Design the screw that throttles the air leaving an air cylinder's end cushion. A fitter sets it from above with a screwdriver, and it must hold its setting.

Heights are from the edge of the seat, upward:
- Seat hole 3 mm across.
- M6 × 0.75 thread in the cover from 3 to 12.5 mm.
- Sealing bore 8 mm from 12.5 to 19.5 mm, for an O-ring 5.5 × 1.5.
- Well 10 mm across above that. A snap ring of 0.8 mm wire sits at 24.3 mm, 9.2 mm inside, and must stop the needle after three turns.
- Cover's top at 25.8 mm; the needle should lie below it at one turn open.
- Air up to 1.5 MPa; 20,000 needles a year.

Fine control comes from a slender cone. With a 15° half angle in the 3 mm seat, one turn opens about 1.8 mm² and three turns about 4.5 mm². The tip is 2.6 mm below the seat when shut, so it is still inside after the full 2.25 mm of lift.

Everything is coaxial, so I turn it from free-cutting steel, saw the slot and zinc plate it. The O-ring groove sits at 15.2 mm and stays within the 8 mm bore at every setting. Its friction holds the adjustment.

Above it, a 9.8 mm collar meets the snap ring after three turns. The 0.3 mm chamfer on the collar wedges the ring outward into its groove, so air pressure, at most 75 N on the 8 mm bore, cannot push the needle out. The 8 mm head passes through the ring. At one turn open it lies 0.4 mm below the cover's top; fully open it stands 1.1 mm proud.

CAD program (FreeCAD, mm):

```python
"""Cushion needle."""

import math
import FreeCAD as App
import Part
from FreeCAD import Vector

EDGE_BREAK = 0.5
CORD_GROOVE_W = 2
CORD_ROOM = 1.2  # 20 % squeeze
WELL_D = 10
NEEDLE_BORE = 8
NEEDLE_THREAD = 6
SEAT_D = 3
NEEDLE_CONE = 15  # half angle
NEEDLE_TIP_D = 1.6
NEEDLE_STEM_D = 3.6
NEEDLE_THREAD_Z = 4.2
NEEDLE_NECK_D = 4.8
NEEDLE_NECK_Z = 11.7
NEEDLE_BODY_D = NEEDLE_BORE - 0.15
NEEDLE_BODY_Z = 13.2
NEEDLE_RING_Z = 15.2
NEEDLE_COLLAR_D = WELL_D - 0.2
NEEDLE_COLLAR_Z = 20.2
NEEDLE_HEAD_D = 8
NEEDLE_HOOP = 0.3  # this chamfer on the collar wedges the snap ring into its groove
NEEDLE_HEAD_Z = 21.87
NEEDLE_TOP_Z = 24.7
NEEDLE_SLOT_W = 1.2
NEEDLE_SLOT_DEPTH = 1.6
NEEDLE_TAN = math.tan(math.radians(NEEDLE_CONE))
NEEDLE_TIP_Z = (NEEDLE_TIP_D - SEAT_D) / 2 / NEEDLE_TAN
NEEDLE_STEM_Z = (NEEDLE_STEM_D - SEAT_D) / 2 / NEEDLE_TAN


def turned(outline):
    """Revolves an outline of (diameter, height) about the Z axis."""
    points = [Vector(d / 2, 0, z) for d, z in outline]
    section = Part.Face(Part.makePolygon(points + points[:1]))
    return section.revolve(Vector(0, 0, 0), Vector(0, 0, 1), 360)


root, half = NEEDLE_BORE - 2 * CORD_ROOM, CORD_GROOVE_W / 2
needle = turned([(0, NEEDLE_TIP_Z), (NEEDLE_TIP_D, NEEDLE_TIP_Z), (NEEDLE_STEM_D, NEEDLE_STEM_Z), (NEEDLE_STEM_D, NEEDLE_THREAD_Z),
                 (NEEDLE_THREAD - 2 * EDGE_BREAK, NEEDLE_THREAD_Z), (NEEDLE_THREAD, NEEDLE_THREAD_Z + EDGE_BREAK), (NEEDLE_THREAD, NEEDLE_NECK_Z),
                 (NEEDLE_NECK_D, NEEDLE_NECK_Z), (NEEDLE_NECK_D, NEEDLE_BODY_Z), (NEEDLE_BODY_D - 0.6, NEEDLE_BODY_Z), (NEEDLE_BODY_D, NEEDLE_BODY_Z + 0.3),
                 (NEEDLE_BODY_D, NEEDLE_RING_Z - half), (root, NEEDLE_RING_Z - half), (root, NEEDLE_RING_Z + half), (NEEDLE_BODY_D, NEEDLE_RING_Z + half),
                 (NEEDLE_BODY_D, NEEDLE_COLLAR_Z), (NEEDLE_COLLAR_D, NEEDLE_COLLAR_Z), (NEEDLE_COLLAR_D, NEEDLE_HEAD_Z - NEEDLE_HOOP),
                 (NEEDLE_COLLAR_D - 2 * NEEDLE_HOOP, NEEDLE_HEAD_Z), (NEEDLE_HEAD_D, NEEDLE_HEAD_Z),
                 (NEEDLE_HEAD_D, NEEDLE_TOP_Z - 0.3), (NEEDLE_HEAD_D - 0.6, NEEDLE_TOP_Z), (0, NEEDLE_TOP_Z)])
# Screwdriver slot
needle = needle.cut(Part.makeBox(WELL_D, NEEDLE_SLOT_W, 2 * NEEDLE_SLOT_DEPTH,
                                 Vector(-WELL_D / 2, -NEEDLE_SLOT_W / 2, NEEDLE_TOP_Z - NEEDLE_SLOT_DEPTH)))

result = needle
Part.show(result)
```
